Behind a servo motor's rear bearing, one piece has to preload the bearing and carry the encoder, so that the encoder can be changed while the preload stays. The datum is the end face of the bearing's housing: the 40 mm bearing bore opens there, the bearing's outer ring lies 6 mm inside, and a wave washer of 39.6 × 33 mm on it gives its 90 N at a height of 2.2 mm. The housing has three M3 threads on a 66 mm circle; the encoder's spring plate lies 6 mm outside the datum, with three M3 screws on a 58 mm circle, 60 degrees from those threads, and its 12 mm shaft turns through the middle. The cover leaves 88 mm of diameter, and 20,000 are needed a year.

Two jobs with separate screws: three hold the bracket and the preload, and three others hold only the encoder. A thin dish with posts suits die casting in A380; the spigot is turned and the posts are faced, because those heights matter.

- The spigot reaches 3.8 into the bore, which leaves 6 − 3.8 = 2.2 for the wave washer, and so 90 N.
- It is 39.96 across in the 40 bore, which centres the bracket. It is hollow to about 32, so the washer bears on it over nearly its whole width.
- The plate is 3 thick and 74 across, which takes the 66 screw circle and stays well inside the cover.
- Three posts, 8 at the foot, rise to 6 above the datum and have M3 threads for the spring plate.
- A 20 mm hole clears the encoder's 12 mm shaft.

CAD program (build123d, mm):

```python
"""Encoder bracket. It holds the rear bearing's preload by its own screws, and its posts take the encoder's spring plate."""

import math
from build123d import *

STOCK = 0.5  # on cast faces that are machined
PLAY = 0.04  # comes off the spigot's diameter
CLEARANCE = {3: 3.4, 4: 4.5, 6: 6.6}
CAST_R = 0.7  # inside corners of castings
FLANGE_T = 13
REAR_OD = 40
REAR_W = 12
REAR_SUNK = 2
WAVE_ID = 33
WAVE_H = 2.2
HOUSING_L = 140
SHIELD_AT = FLANGE_T + HOUSING_L
BOSS_H = 15
CAP_SPIGOT_H = 5
REAR_AT = SHIELD_AT + REAR_SUNK
CAP_AT = SHIELD_AT + BOSS_H
BRAKE_SCREW_TURN = 45
BRACKET_AT = CAP_AT + CAP_SPIGOT_H
BRACKET_D, BRACKET_BORE, BRACKET_T, BRACKET_PCD, BRACKET_TURN = 74, 20, 3, 66, BRAKE_SCREW_TURN + 60
BRACKET_SPIGOT = BRACKET_AT - REAR_AT - REAR_W - WAVE_H
POST_D, POST_H, POST_PCD, POST_TURN = 8, 6, 58, BRACKET_TURN - 60


def polar(radius, angle):
    return radius * math.cos(math.radians(angle)), radius * math.sin(math.radians(angle))


def circle_of(diameter, count, start=0):
    return [polar(diameter / 2, start + 360 * k / count) for k in range(count)]


BRACKET_SCREWS = circle_of(BRACKET_PCD, 3, BRACKET_TURN)
POSTS = circle_of(POST_PCD, 3, POST_TURN)
UP = (Align.CENTER, Align.CENTER, Align.MIN)


def outline(points, plane=Plane.XY):
    """A closed outline through points; a third number rounds that corner."""
    with BuildSketch() as flat:
        with BuildLine():
            Polyline(*[p[:2] for p in points], close=True)
        make_face()
        for x, y, radius in (p for p in points if len(p) > 2):
            fillet(flat.vertices().sort_by_distance((x, y, 0))[0], radius)
    return plane * flat.sketch


def section(points):
    """Half the section of a round piece, through (radius, z) points."""
    return outline(points, Plane.XZ)


def chips(profile, radius, z):
    """The section that is turned away from a profile, out to a radius and a height."""
    corners = [(profile[-1][0], z)] if radius == profile[-1][0] else [(radius, profile[-1][1]), (radius, z)]
    return section([*profile, *corners, (profile[0][0], z)])


BRACKET_SPIGOT_R = (REAR_OD - PLAY) / 2
BRACKET_FRONT = [(WAVE_ID / 2 - 1.5, -BRACKET_SPIGOT), (BRACKET_SPIGOT_R - 0.3, -BRACKET_SPIGOT), (BRACKET_SPIGOT_R, 0.3 - BRACKET_SPIGOT), (BRACKET_SPIGOT_R, 0), (BRACKET_D / 2 + 2, 0)]


def bracket_casting():
    front, spigot, bore = -BRACKET_SPIGOT - STOCK, REAR_OD / 2 + STOCK, WAVE_ID / 2 - 0.5
    dish = [(BRACKET_BORE / 2, 0), (bore - 0.3, 0, 1), (bore, front), (spigot, front), (spigot + 0.2, -STOCK, CAST_R), (BRACKET_D / 2, -STOCK), (BRACKET_D / 2 - 0.2, BRACKET_T), (BRACKET_BORE / 2 + 0.2, BRACKET_T)]
    with BuildPart() as casting:
        revolve(section(dish), Axis.Z)
        with Locations(*[(x, y, BRACKET_T) for x, y in POSTS]):
            Cone(POST_D / 2, POST_D / 2 - 0.2, POST_H + STOCK - BRACKET_T, align=UP)
        fillet([edge for edge in casting.edges().filter_by(GeomType.CIRCLE) if abs(edge.radius - POST_D / 2) < 0.01], CAST_R)
    return casting.part


with BuildPart() as bracket:
    add(bracket_casting())
    revolve(chips(BRACKET_FRONT, BRACKET_D, -POST_H), Axis.Z, mode=Mode.SUBTRACT)
    split(bisect_by=Plane.XY.offset(POST_H), keep=Keep.BOTTOM)
    with Locations(*BRACKET_SCREWS):
        Hole(CLEARANCE[3] / 2)
    with Locations(*POSTS):
        Hole(3 / 2)

result = bracket.part
```
